This part closes the rear of a robot's forearm against splashes and carries three 8.4 kg motors; 1,500 a year. From the forearm's axis (x sideways, z up) the housing's face spans x=−80 to 80, z=−214 to 100, with a lobe to x=210 between z=−70 and 90; it has M6 threads at (−72,72), (−72,−55), (50,87) and 8 mm dowels, a round one at (−72,−25) and a diamond pin at (10,88). All motor flanges seat 15 mm behind that face: one at the origin (pilot 95, four M8 on 130), opposite a 35×47×7 bearing, and two at (0,−140) and (139,15) on slides of 134×152×8 that travel 3 mm each way along z and x respectively, held by M6 screws into the housing 40 mm along and 66.5 mm across from each motor's centre, with M8 tips on a 130 circle standing 2 mm out in front.

All three flanges lie in one plane, but two of them have a slide underneath. The plate is therefore 15 mm thick under the middle motor and stepped down to 7 mm under the slides, whose thickness makes up the difference.

It is routed from 6061 plate. The middle motor's 95 mm pilot is cut from behind and the bearing's 47 mm seat from the front, with a 4 mm web between them. Both lie on the same axis.

Each belted motor gets a 112 mm square window. Its M8 tips reach 46 + 4 + 3 = 53 mm from the window's middle at the end of travel, so 56 mm leaves 3 mm.

Three M6 screws hold the plate before the slides are on, and the slides' eight screws then clamp it too. The two dowels, 140 mm apart, fix it against belt pull. Their holes are blind, so no water enters there. The outline follows the housing's face, and gives sealing compound an even land.

The model, in build123d:

```python
"""Motor plate. The housing's face lies at y = 190, and y points to the rear."""

import math
from collections import namedtuple
from build123d import *

LEAD_IN = 0.5
BOND = 0.08  # play that retaining compound fills
PITCH = {3: 0.5, 4: 0.7, 5: 0.8, 6: 1, 8: 1.25, 10: 1.5, 12: 1.75, 14: 1.5, 23: 1, 25: 1.5, 27: 1}
TAP_DRILL = {3: 2.5, 4: 3.3, 5: 4.2, 6: 5, 8: 6.8, 10: 8.5, 12: 10.2, 14: 12.5}
CLEARANCE = {3: 3.4, 4: 4.5, 5: 5.5, 6: 6.6, 8: 9, 10: 11, 12: 13.5, 20: 22}
Dowel = namedtuple("Dowel", "d length")
SMALL_DOWEL = Dowel(8, 20)
ARM_BACK = 190
PLATE_T = 15
PLATE_OUTLINE = [(-62, -196, 18), (62, -196, 18), (98, -88, -18), (192, -52, 18), (192, 74, 18), (-62, 82, 18)]  # x, z, radius
PLATE_SCREWS, PLATE_DOWELS, PLATE_LAND = [(-72, 72), (-72, -55), (50, 87)], [(-72, -25), (10, 88)], 66  # the land under the middle motor keeps the full thickness
MOTOR_SPACING, SIDE_MOTOR_ANGLE = 140, 6
MOTOR_SLIDE_T = 7.94
MOTOR_SLIDE_SCREWS = (80, 133)
PLATE_WINDOW = (112, 112, 8)
Motor = namedtuple("Motor", "width flange_t seams length cap cap_w knob pilot pilot_t pcd m shaft shaft_l key sockets")
WRIST_MOTOR = Motor(118, 10, (34, 84, 132), 160, 190, 100, 34, 95, 3, 130, 8, 19, 58, 6, ((20, 63, 140), (-20, 63, 174)))
BEARINGS = {"6801": (12, 21, 5), "6001": (12, 28, 8), "6201": (12, 32, 10), "6905": (25, 42, 9), "6205": (25, 52, 15), "6806": (30, 42, 7), "6807": (35, 47, 7),
            "6910": (50, 72, 12), "6812": (60, 78, 10)}
BEARING_SEATS = {code: (d + BOND, width) for code, (_, d, width) in BEARINGS.items()}  # bonded: warm aluminium would let go of a press fit
X, Y, Z = Vector(1, 0, 0), Vector(0, 1, 0), Vector(0, 0, 1)
CUT = Mode.SUBTRACT
Hole = namedtuple("Hole", "at d depth tap thread flat", defaults=(0, 0, False))  # at: its z points out of the mouth
Seat = namedtuple("Seat", "at steps cored over")  # steps: (diameter, depth); over: how much metal stands above its face


def sin(degrees):
    return math.sin(math.radians(degrees))


def cos(degrees):
    return math.cos(math.radians(degrees))


def tan(degrees):
    return math.tan(math.radians(degrees))


def at(point, way, x=None):
    """A place whose z points along way."""
    return Plane(Vector(point), x or (X if abs(Vector(way).X) < 1e-6 else Z.cross(way).cross(way) * -1), way).location


def up(z):
    return Pos(0, 0, z)


FLIP = Rot(180, 0, 0)


def ring(place, pcd, count, start=0):
    return [place * Rot(0, 0, start + k * 360 / count) * Pos(pcd / 2, 0) for k in range(count)]


def grid(place, size):
    return [place * Pos(i * size[0] / 2, j * size[1] / 2) for i in (-1, 1) for j in (-1, 1)]


def block(x0, x1, y0, y1, z0, z1):
    return Solid.make_box(x1 - x0, y1 - y0, z1 - z0, Plane((x0, y0, z0)))


def turned(points, place=Pos(), angle=360):
    """The section (radius, z) swept round z."""
    return place * Solid.revolve(Face(Wire.make_polygon([(r, 0, z) for r, z in points])), angle, Axis.Z)


def wrap(circles, grow=0):
    """Round circles (u, v, radius; negative for a hollow corner), anticlockwise: each arc's start, middle, end and radius."""
    circles = [(u, v, r + grow) for u, v, r in circles]
    ways = [math.atan2(b[1] - a[1], b[0] - a[0]) - math.acos((a[2] - b[2]) / math.hypot(b[0] - a[0], b[1] - a[1])) for a, b in zip(circles, circles[1:] + circles[:1])]
    arcs = []
    for (u, v, r), a, b in zip(circles, ways[-1:] + ways[:-1], ways):
        sweep = (b - a) % math.tau if r > 0 else -((a - b) % math.tau)
        arcs.append((*[(u + r * math.cos(a + sweep * f), v + r * math.sin(a + sweep * f)) for f in (0, 0.5, 1)], r))
    return arcs


def outline(circles, grow=0):
    arcs, edges = wrap(circles, grow), []
    for arc, after in zip(arcs, arcs[1:] + arcs[:1]):
        edges += [Edge.make_three_point_arc(*arc[:3]), Edge.make_line(arc[2], after[0])]
    return Wire(edges)


def oblong(u0, u1, v0, v1, r):
    return [(u0 + r, v0 + r, r), (u1 - r, v0 + r, r), (u1 - r, v1 - r, r), (u0 + r, v1 - r, r)]


def centred(w, h, r):
    return oblong(-w / 2, w / 2, -h / 2, h / 2, r)


def prism(circles, z0, z1, place=Pos(), grow=0, draft=0):
    """The outline from z0 to z1, narrowing toward z1 by the draft."""
    if not draft:
        return place * Solid.extrude(up(z0) * Face(outline(circles, grow)), Z * (z1 - z0))
    return place * Solid.extrude_taper(up(z0) * Face(outline(circles, grow)) if z1 > z0 else -(up(z0) * Face(outline(circles, grow))), Z * (z1 - z0), draft)


def tapped(places, m, thread, through=0):
    return [Hole(p, TAP_DRILL[m], through or thread + math.ceil(2 * PITCH[m]), m, thread) for p in places]


def bored(places, d, depth, flat=False):
    return [Hole(p, d, depth, flat=flat) for p in places]


def hole_shape(h):
    point = 0 if h.flat else h.d / 2 / tan(59)
    thread = [(h.d / 2, -h.thread), (h.tap / 2, -h.thread)] if h.tap and h.thread < h.depth else [(h.tap / 2, -h.depth)] if h.tap else []
    return turned([(0, -h.depth - point), (h.d / 2, -h.depth), *thread, ((h.tap or h.d) / 2, LEAD_IN), (0, LEAD_IN)], h.at)


def seat_shape(s):
    """A face or a stepped bore; each bore has a lead-in."""
    points, top = [(0, s.over)], s.over
    for d, depth in s.steps:
        points += [(d / 2 + LEAD_IN, top), (d / 2, top - LEAD_IN)] if top <= 0 else [(d / 2, top)]
        points.append((d / 2, top := -depth))
    return turned(points + [(0, top)], s.at)


def machine(*features):
    """Cuts seats and holes from the part that is being built."""
    for group in features:
        add([seat_shape(f) if isinstance(f, Seat) else hole_shape(f) for f in group], mode=CUT)


PLATE_BACK = ARM_BACK + PLATE_T
A4_MOTOR = at((0, PLATE_BACK, -MOTOR_SPACING), -Y, -Z)
A5_MOTOR = at((MOTOR_SPACING * cos(SIDE_MOTOR_ANGLE), PLATE_BACK, MOTOR_SPACING * sin(SIDE_MOTOR_ANGLE)), -Y, -X)
A6_MOTOR = at((0, PLATE_BACK, 0), -Y, X)


def motor_ring(motor, place):
    return ring(place * FLIP, motor.pcd, 4, 45)


REAR = at((0, ARM_BACK, 0), -Y, X)  # u along x, v along z, depth forward
PLATE_BOLTS, PLATE_PINS = ([at((x, ARM_BACK, z), Y) for x, z in points] for points in (PLATE_SCREWS, PLATE_DOWELS))
BELTED_MOTORS = [A4_MOTOR, A5_MOTOR]
MOTOR_SLIDE_BOLTS = [p for motor in BELTED_MOTORS for p in grid(motor * up(PLATE_T) * FLIP, MOTOR_SLIDE_SCREWS)]
PLATE_SEAT = Seat(A6_MOTOR * FLIP, [(WRIST_MOTOR.pilot, WRIST_MOTOR.pilot_t + 1), (42, PLATE_T + 0.5)], 0, 0)
PLATE_BEARING = Seat(REAR, [BEARING_SEATS["6807"]], 42, 0)
PLATE_HOLES = (tapped(motor_ring(WRIST_MOTOR, A6_MOTOR), 8, PLATE_T + 3, PLATE_T + 4) + bored([p * up(PLATE_T) for p in PLATE_BOLTS], CLEARANCE[6], PLATE_T + 1)
               + bored([p * up(PLATE_T - MOTOR_SLIDE_T) for p in MOTOR_SLIDE_BOLTS], CLEARANCE[6], PLATE_T - MOTOR_SLIDE_T + 1))
PLATE_REAMED = bored([p * FLIP for p in PLATE_PINS], SMALL_DOWEL.d, SMALL_DOWEL.length / 2 + 1)

with BuildPart() as plate:
    add(prism(PLATE_OUTLINE, 0, -PLATE_T, REAR))
    add([REAR * block(*sides, -PLATE_T, MOTOR_SLIDE_T - PLATE_T) for sides in ((PLATE_LAND, 300, -300, 300), (-300, 300, -300, -PLATE_LAND))], mode=CUT)
    add([prism(centred(*PLATE_WINDOW), 0, PLATE_T, motor) for motor in BELTED_MOTORS], mode=CUT)
    machine([PLATE_SEAT, PLATE_BEARING], PLATE_HOLES, PLATE_REAMED)

result = plate.part
```
